This cup closes the motor bay of a fly trap from below and carries switch and lead. Datum: trap axis, table z = 0, x toward the motor; mm.

- Frame above: seat z 46.5. Two posts end at (63, ±43.5), z 36, for 2.9 × 9.5 tapping screws from below. Forked ribs at ±13° and ±37° leave a slot from radius 84.2 to 86.6 for the cup's rim. A skirt, radius 88 to 90, hangs round the rim down to z 42; switch and lead must pass below it.
- Catch box beside it: its wall is an arc of radius 87.5 about (126, 0), its flange one of 86.9.
- Gear motor: radius 15 about (58, 0), z 18.7 to 46.5; it gives off some heat.
- Rocker switch: cut-out 19.2 × 13, bezel 21 × 15, panel about 1.4 thick, 20 deep behind it.
- Lead: 3.5 across, held by a bar with two 2.9 × 9.5 screws at 11 pitch. The bar is 2.5 thick and needs a 2.8 gap under it.

Pull on the lead 30 N. The cup helps to carry the trap, about 3 N. 200,000 a year.

Two arcs of 86.3 mm radius bound the room, one about the trap's axis and one about (126, 0), so the cup is a lens 46.6 mm wide. ABS, injection moulded with 1.8 mm walls and 1.4° of draft, is tough enough for knocks. The rim ends 0.3 mm below the seat and sits in the forked ribs, which take pushes on the switch and pulls on the lead.

The switch needs a flat, thin panel, so a pad on the curved wall is faced to about 1.4 mm behind the cut-out. A slide forms it. The lead's notch is open to the rim: it needs no slide, and the lead is simply laid in.

Inside, a hollow pedestal carries two screw bosses and a saddle 2.8 mm below their tops, which squeezes the lead by 0.7 mm. Two wells bring the housing screws up to the posts. Nineteen 3 mm vents lie under the motor, and a 3 mm foot keeps them off the table.

CAD program (CadQuery, mm):

```python
"""Motor housing."""

import math
import cadquery as cq

SHELL = 1.8
DRAFT, CUP_DRAFT = 0.6, 1.4  # degrees: bosses and switch panel; cup and pedestal
PLAY = 0.3
RING_R = 90
SEAT_Z = 46.5
POSTS, POST_Z = [(63, side * 43.5) for side in (1, -1)], 36  # posts for the housing
MODULE = 1
GATE_TEETH, PINION_TEETH = 80, 20
CENTRES = MODULE * (GATE_TEETH + PINION_TEETH) / 2
SHAFT_OFFSET = 8
MOTOR_X = CENTRES + SHAFT_OFFSET
EAR_T = 2
PILOT_D = 2.3
CLEAR_D = 3.4
BOSS_D = 6.2
CUP_R = 86.3
FLOOR_Z = 3
LENS_X = 126
HOUSING_TIP = 4.2
CUP_EDGE = 1
FOOT_D = 7.4
HOUSING_TOP, HOUSING_FOOT_X = SEAT_Z - PLAY, 77
VENT_D, VENT_PITCH = 3, 6
SWITCH_ANGLE = 23.5
SWITCH_R = 86.3
SWITCH_Z = 33.9
PAD_W = 25
PAD_Z = 25.1
BEZEL, CUT_OUT, PANEL_T = (21, 15, 2), (19.2, 13), 1.4  # snap-in rocker switch 21 x 15 and its standard cut-out
LEAD_ANGLE, LEAD_Z, LEAD_D = -21, 39.7, 3.5  # cable exit
CLAMP_R = 73
CLAMP_PITCH = 11
CLAMP_GAP = 2.8
PEDESTAL_Z = 32


def lean(height, angle=DRAFT):
    return height * math.tan(math.radians(angle))


def swing(body, angle):
    """A body turned about the z axis."""
    return body.rotate((0, 0, 0), (0, 0, 1), angle)


def turned(*points):
    """A section (r, z) revolved about z."""
    return cq.Workplane("XZ").polyline(points).close().revolve(360, (0, 0, 0), (0, 1, 0))


def radial(start, end, *points):
    """A side view (y, z) drawn out along x."""
    return cq.Workplane("YZ", origin=(start, 0, 0)).polyline(points).close().extrude(end - start)


def tapered(start, end, z0, width0, z1, width1):
    """A radial slab whose width changes with height."""
    return radial(start, end, (-width0 / 2, z0), (width0 / 2, z0), (width1 / 2, z1), (-width1 / 2, z1))


def plan(radius, corner):
    """Outline of the housing (a lens)."""
    x = LENS_X / 2
    y = math.sqrt(radius ** 2 - x ** 2)
    return (
        cq.Sketch()
        .arc((x, -y), (radius, 0), (x, y))
        .arc((x, y), (LENS_X - radius, 0), (x, -y))
        .assemble()
        .vertices()
        .fillet(corner)
        .reset()
    )


def cup(radius, corner, top, bottom, edge):
    """A drafted body under an outline, its lower edge rounded."""
    inset = lean(top - bottom, CUP_DRAFT)
    return (
        cq.Workplane("XY", origin=(0, 0, bottom))
        .placeSketch(
            plan(radius - inset, corner - inset),
            plan(radius, corner).moved(cq.Location(cq.Vector(0, 0, top - bottom))),
        )
        .loft(ruled=True)
        .faces("<Z")
        .edges()
        .fillet(edge)
    )


def pedestal(top, width):
    """A drafted slot-shaped block under the clamp."""
    height = top - FLOOR_Z
    tip = width - 2 * lean(height, CUP_DRAFT)
    body = (
        cq.Workplane("XY", origin=(CLAMP_R, 0, FLOOR_Z))
        .slot2D(CLAMP_PITCH + width, width, 90)
        .workplane(offset=height)
        .slot2D(CLAMP_PITCH + tip, tip, 90)
        .loft(ruled=True)
    )
    return swing(body, LEAD_ANGLE)


def boss(root, tip):
    """A drafted boss with the pilot hole of a tapping screw."""
    draft, mouth = lean(abs(tip - root)), PILOT_D / 2 + 0.05
    return turned((mouth, tip), (BOSS_D / 2, tip), (BOSS_D / 2 + draft, root), (mouth - draft, root))


def foot():
    return turned((FOOT_D / 2 - 1.2, 0), (FOOT_D / 2 - 0.1, 0), (FOOT_D / 2, FLOOR_Z), (FOOT_D / 2 - 1.3, FLOOR_Z))


def cable_notch():
    half = LEAD_D / 2 + 0.2
    return (
        radial(CUP_R - 4, RING_R, (-half, LEAD_Z - half), (half, LEAD_Z - half), (half + 0.5, HOUSING_TOP), (-half - 0.5, HOUSING_TOP))
        .edges("|X and <Z")
        .fillet(1.5)
    )


floor, clamp_z = FLOOR_Z + SHELL, LEAD_Z + CLAMP_GAP / 2

housing = cup(CUP_R, HOUSING_TIP, HOUSING_TOP, FLOOR_Z, CUP_EDGE)
pad = (
    radial(SWITCH_R - 3, SWITCH_R, (0.3 - PAD_W / 2, PAD_Z), (PAD_W / 2 - 0.3, PAD_Z), (PAD_W / 2, HOUSING_TOP), (-PAD_W / 2, HOUSING_TOP))
    .edges("|X and <Z")
    .fillet(1.5)
)
housing = housing.union(swing(pad, SWITCH_ANGLE))
housing = housing.cut(cup(CUP_R - SHELL, HOUSING_TIP - SHELL, HOUSING_TOP, floor, 0.6))

# a flat panel behind the switch, and its cut-out
panel = (
    tapered(-4, 0, PAD_Z + 1.5, BEZEL[0], SEAT_Z + 1, BEZEL[0] + 0.6)
    .rotate((0, 0, SWITCH_Z), (0, 1, SWITCH_Z), DRAFT)
    .translate((SWITCH_R - PANEL_T, 0, 0))
)
cut_out = cq.Workplane("XY").box(8, *CUT_OUT).translate((SWITCH_R, 0, SWITCH_Z))
housing = housing.cut(swing(panel, SWITCH_ANGLE)).cut(swing(cut_out, SWITCH_ANGLE))

# screw wells
well = turned((0, FLOOR_Z), (5, FLOOR_Z), (4.65, POST_Z), (0, POST_Z))
bore = turned((0, FLOOR_Z), (3.5, FLOOR_Z), (3.15, POST_Z - EAR_T), (CLEAR_D / 2, POST_Z - EAR_T), (CLEAR_D / 2, POST_Z), (0, POST_Z))
for x, y in POSTS:
    housing = housing.union(well.translate((x, y, 0))).cut(bore.translate((x, y, 0)))

# hollow pedestal of the clamp
housing = housing.union(pedestal(PEDESTAL_Z, BOSS_D + 3.4))
housing = housing.cut(pedestal(PEDESTAL_Z - SHELL, BOSS_D + 0.2))

# cable notch, and the clamp's saddle and bosses
housing = housing.cut(swing(cable_notch(), LEAD_ANGLE))
saddle = swing(tapered(-3, 3, PEDESTAL_Z, 1.7, clamp_z - CLAMP_GAP, 1.5), 90).translate((CLAMP_R, 0, 0))
housing = housing.union(swing(saddle, LEAD_ANGLE))
for y in (CLAMP_PITCH / 2, -CLAMP_PITCH / 2):
    housing = housing.union(swing(boss(PEDESTAL_Z, clamp_z).translate((CLAMP_R, y, 0)), LEAD_ANGLE))

# vents
for k in range(3):
    housing = housing.cut(
        cq.Workplane("XY", origin=(MOTOR_X, 0, FLOOR_Z))
        .polarArray(k * VENT_PITCH, 0, 360, max(6 * k, 1))
        .circle(VENT_D / 2)
        .extrude(SHELL)
    )

housing = housing.union(foot().translate((HOUSING_FOOT_X, 0, 0)))

result = housing
```
